A 400 W servo for vacuum is built round a frameless rotor, and needs its shaft. 200 a year. Lengths count from the motor's mounting face, positive to the rear.

- Output: 14 diameter, 30 long, toward the front, gripped by a clamp coupling.
- Front bearing 15 x 35 x 11, from 4 to 15, fitted from the front; it locates the shaft. Its inner ring is 21.4 outside.
- Rotor: bore 17, from 27 to 77, pressed on from the rear.
- Rear bearing 12 x 28 x 8, from 89 to 97; inner ring 17.1 outside.
- Resolver rotor: bore 9.5, from 101 to 115. It has to be turned to its angle and then locked by an M8 x 0.75 nut, 4 high, on a 0.8 washer.
- The motor's cap leaves room up to 121.
- 3,000 rpm; 1.27 N m, peak 3.8 N m; up to 200 °C.

Every neighbour slides on from one end, so the diameters fall away on both sides of a 20 mm collar between 15 and 27. The front bearing seats against one side of it and the rotor against the other; 20 mm stays under the bearing's inner ring.

Behind the rotor seat the shaft steps to 16, 12, 11 and 9.5. The step from 16 to 12 stops the rear bearing, and the one from 11 to 9.5 stops the resolver. The thread ends at 120.

Strength decides nothing: at the 14 mm end, 3.8 N m makes 16 x 3,800 / (π x 14³) = 7 MPa. Running true does, so the shaft is turned from both ends and all seats are ground in one holding, between centres. Plain end faces would give the grinder's points nothing to hold, so each has a 60° centre, 4 mm wide at its mouth and 4.5 deep with its 2 mm pilot. It leaves 1.5 mm of wall under the M8 thread.

Fits follow the jobs: 0.03 mm over for the rotor's press, 0.01 over for both bearings, 0.01 under for the coupling and 0.02 under for the resolver, which must turn. 420 stainless needs no plating in vacuum.

The part in FreeCAD (millimetres):

```python
"""Motor shaft."""

import FreeCAD as App
import Part
from FreeCAD import Vector

BREAK = 0.3  # chamfer on small and turned pieces
SEAT = 0.01  # k5: a bearing's journal is so much over its bore
SLIP = 0.01  # h6: a journal that slides in is so much under
FRONT = (15, 21.4, 28.6, 35, 11)  # 6202
REAR = (12, 17.1, 23, 28, 8)  # 6001
MOTOR_FLANGE_T = 12
HOUSING_L = 80
SHIELD_AT = MOTOR_FLANGE_T + HOUSING_L
STATOR_AT = 27
STACK_L = 50
ROTOR_BORE = 17
ROTOR_PRESS = 0.03
SPIGOT_L = 3
FRONT_END = MOTOR_FLANGE_T + SPIGOT_L
REAR_AT = SHIELD_AT - SPIGOT_L
RESOLVER_AT = 101
RESOLVER_BORE = 9.5
RESOLVER_ROTOR_L = 14
SHAFT_D, SHAFT_OUT = 14, 30  # 400 W servo shaft
SHAFT_COLLAR_D, SHAFT_WAIST_D, SHAFT_NECK_D = 20, 16, 11
TAIL_D = 8
TAIL_L = 5
TAIL_RUN_OUT = 2.5
CENTRE_D, CENTRE_PILOT_D, CENTRE_DEPTH = 4, 2, 4.5  # 60 degree centres in both ends, for grinding


def turned(profile):
    """A body of revolution about z, from points (diameter, z)."""
    points = [Vector(d / 2, 0, z) for d, z in profile]
    face = Part.Face(Part.makePolygon(points + points[:1]))
    return face.revolve(Vector(0, 0, 0), Vector(0, 0, 1), 360)


TAIL_AT = RESOLVER_AT + RESOLVER_ROTOR_L
SHAFT_STEPS = [  # diameter, and where it ends
    (SHAFT_D - SLIP, 0), (FRONT[0] + SEAT, FRONT_END), (SHAFT_COLLAR_D, STATOR_AT), (ROTOR_BORE + ROTOR_PRESS, STATOR_AT + STACK_L),
    (SHAFT_WAIST_D, REAR_AT), (REAR[0] + SEAT, REAR_AT + REAR[4]), (SHAFT_NECK_D, RESOLVER_AT), (RESOLVER_BORE - 2 * SLIP, TAIL_AT - TAIL_RUN_OUT), (TAIL_D, TAIL_AT + TAIL_L),
]


def stepped(steps, start, edge=BREAK):
    """Profile (diameter, z) of a stepped shaft, with a lead-in on each outer corner that has room for one."""
    profile, sizes = [], [0, *(d for d, _ in steps), 0]
    for before, (d, end), after in zip(sizes, steps, sizes[2:]):
        profile += [(d - 2 * edge, start), (d, start + edge)] if d - before > 2 * edge else [(d, start)]
        profile += [(d, end - edge), (d - 2 * edge, end)] if d - after > 2 * edge else [(d, end)]
        start = end
    return profile


CENTRE = [  # diameter, and depth under the end face
    (0, CENTRE_DEPTH), (CENTRE_PILOT_D, CENTRE_DEPTH), (CENTRE_PILOT_D, (CENTRE_D - CENTRE_PILOT_D) / 2 * 3 ** 0.5), (CENTRE_D, 0),
]

shaft = turned([*((d, depth - SHAFT_OUT) for d, depth in CENTRE), *stepped(SHAFT_STEPS, -SHAFT_OUT),
                *((d, TAIL_AT + TAIL_L - depth) for d, depth in reversed(CENTRE))])

result = shaft
Part.show(result)
```
